A braided cable trunk, about 17 mm thick, runs up through a bolted pair of aluminium castings and twists and rubs there with every swing of a robot's elbow. The passage needs a smooth lining from end to end, put in from both ends with the same piece: 600 a year. The bore is 30 mm. With the upper mouth as datum, the joint between the castings lies 26 mm down and the lower mouth 83 mm down. Each mouth opens into a recess 33.5 mm wide. The trunk bends away at the lower mouth; from the upper one it runs on almost straight, to a clip 50 mm above and 2.5 mm off the bore's axis. The castings must still come apart for service.

Braid on a cast edge would wear through, so the lining is acetal, which is slippery and turns cleanly. A 25 mm bore leaves 2.5 mm of wall, and the trunk fills less than half of its area.

The trunk bends at the lower mouth, so the flange, 33 mm across and 3.5 mm thick, is rounded into a bell of 3.5 mm radius. The upper mouth, which the trunk leaves almost straight, gets the same bell with the same piece. The inner end has a 1.5 mm radius, so the braid can't catch where two liners meet.

Each is 41 mm long below its flange. Two make 82 of the 83 mm, so both flanges seat before the ends touch. The first 22 mm measure 30.1 mm and press into the bore. The rest is 29.8 mm and slides. The upper liner's grip thus ends 4 mm short of the joint, and its loose tail slips out of the lower casting when the two are parted.

The model, in CadQuery:

```python
"""Riser liner."""

import cadquery as cq

LEAD_IN = 0.5
RISER_BORE = 30
LINER_BORE, LINER_FLANGE, LINER_RIM, LINER_L, LINER_FIT, LINER_TIGHT = 25, 33, 3.5, 41, 22, 0.1

INNER = cq.selectors.RadiusNthSelector(0)
OUTER = cq.selectors.RadiusNthSelector(-1)

LINER_SECTION = [(LINER_FLANGE / 2, LINER_RIM), (LINER_FLANGE / 2, 0), ((RISER_BORE + LINER_TIGHT) / 2, 0), ((RISER_BORE + LINER_TIGHT) / 2, -LINER_FIT),
                 (RISER_BORE / 2 - LINER_TIGHT, -LINER_FIT - 1), (RISER_BORE / 2 - LINER_TIGHT, -LINER_L), (LINER_BORE / 2, -LINER_L), (LINER_BORE / 2, LINER_RIM)]

liner = (
    cq.Workplane("XZ")
    .polyline(LINER_SECTION)
    .close()
    .revolve(360, (0, 0), (0, 1))
    .faces("<Z").edges(OUTER).chamfer(LEAD_IN)
    .faces("<Z").edges(INNER).fillet(1.5)
    .faces(">Z").edges(INNER).fillet(LINER_RIM)
)

result = liner
```
